The robot's head turns on a hollow shaft, and this piece holds that shaft's bearings above the frame's top plate. Heights are from the plate's upper face.

- Plate: 4 mm thick, with a 38.2 mm hole on the axis and four M4 screws from below on a 50 mm circle.
- Bearings: two 6805, 25 × 37 × 7 mm, inner rings 28.8 mm outside. Two spacers, each 31 mm long, stand between them: one between the outer rings, one between the inner. The shaft's shoulder rests on the upper bearing at height 47; the shaft is 28 mm thick above that.
- Shoulder cover: its underside lies at height 54 and needs support round a 49 mm hole. Four M4 screws come down through it on a 68 mm circle.

A visitor may push the head with 57 N, 266 mm above the plate. The head turns slowly, 45° each way, indoors. The bearings must run in line without fitting work. We need 150 a year.

Both bearings share one 37 mm bore, cut in a single pass from the top, so they are in line by the way they are made. That makes it a turned part, from 6061 aluminium bar.

The lower bearing rests on a lip 2 mm above the plate. The lip's bore is 33.5 mm, so it touches only the outer ring. A 39 mm groove for a circlip starts 0.1 mm above the upper bearing. The circlip must be a spiral ring without lugs, 3.3 mm wide, which stays 2.2 mm clear of the shaft; the lugs of a common one come in about as far as the shaft itself. Between centres the bearings are 38 mm apart. The push then loads them with 57 × 222.5 / 38 = 334 N below and 391 N above, little for this size.

A 38 mm spigot, 3 mm deep, centres the piece in the plate. The body is 58 mm across, which leaves room for four blind M4 threads, 10 mm deep, beside the bore. At the top a flange of 79 by 8 mm carries the cover. Its M4 threads go right through and come out 3 mm clear of the body.

CAD program (FreeCAD, mm):

```python
"""Neck housing: one bore takes both bearings. Heights are from the floor under the robot; the plate's upper face lies at 1234."""

import math
import FreeCAD as App
import Part
from FreeCAD import Vector

sin = lambda degrees: math.sin(math.radians(degrees))
cos = lambda degrees: math.cos(math.radians(degrees))
LEAD_IN = 0.5
BLIND_TAP = 10
TAP_RUN_OUT = 2.5
WALL = 3  # thickness of the shoulder cover
SHOULDER_Z = 1291
TOP_Z = 1230
TOP_T = 4
COLLAR_PCD = 68
NECK_BEARING = (25, 37, 7)
HOUSING_D, HOUSING_PCD, HOUSING_FLANGE, SPIGOT, HOUSING_LIP = 58, 50, (79, 8), (38, 3), 33.5
HOUSING_Z, HOUSING_TOP = TOP_Z + TOP_T, SHOULDER_Z - WALL
BEARING_Z = (1236, 1274)
BORE_CLIP = (39, 1.4, 1.6)


def ring(diameter, count=4, start=45):
    return [(diameter / 2 * cos(start + 360 * k / count), diameter / 2 * sin(start + 360 * k / count)) for k in range(count)]


CLIP_SEAT = BEARING_Z[1] + NECK_BEARING[2] + 0.1  # the bore circlip's groove starts here

flange = HOUSING_TOP - HOUSING_FLANGE[1]
solids = [
    Part.makeCylinder(d / 2, high - low, Vector(0, 0, low))
    for d, low, high in ((SPIGOT[0], HOUSING_Z - SPIGOT[1], HOUSING_Z), (HOUSING_D, HOUSING_Z, flange), (HOUSING_FLANGE[0], flange, HOUSING_TOP))
]
housing = solids[0].multiFuse(solids[1:]).removeSplitter()
for d, low, high in ((HOUSING_LIP, TOP_Z, HOUSING_TOP), (NECK_BEARING[1], BEARING_Z[0], HOUSING_TOP), (BORE_CLIP[0], CLIP_SEAT, CLIP_SEAT + BORE_CLIP[2])):
    housing = housing.cut(Part.makeCylinder(d / 2, high - low, Vector(0, 0, low)))
housing = housing.removeSplitter()

circles = [e for e in housing.Edges if isinstance(e.Curve, Part.Circle)]
rims = [
    e for e in circles
    if abs(e.Curve.Center.z - HOUSING_TOP) < 0.01
    or (abs(e.Curve.Center.z - (HOUSING_Z - SPIGOT[1])) < 0.01 and abs(e.Curve.Radius - SPIGOT[0] / 2) < 0.01)
]
housing = housing.makeChamfer(LEAD_IN, rims)

for x, y in ring(COLLAR_PCD):
    housing = housing.cut(Part.makeCylinder(4 / 2, HOUSING_FLANGE[1], Vector(x, y, flange)))  # M4
for x, y in ring(HOUSING_PCD):
    housing = housing.cut(Part.makeCylinder(4 / 2, BLIND_TAP, Vector(x, y, HOUSING_Z)))  # M4
    housing = housing.cut(Part.makeCylinder(3.3 / 2, BLIND_TAP + TAP_RUN_OUT, Vector(x, y, HOUSING_Z)))

result = housing
Part.show(result)
```
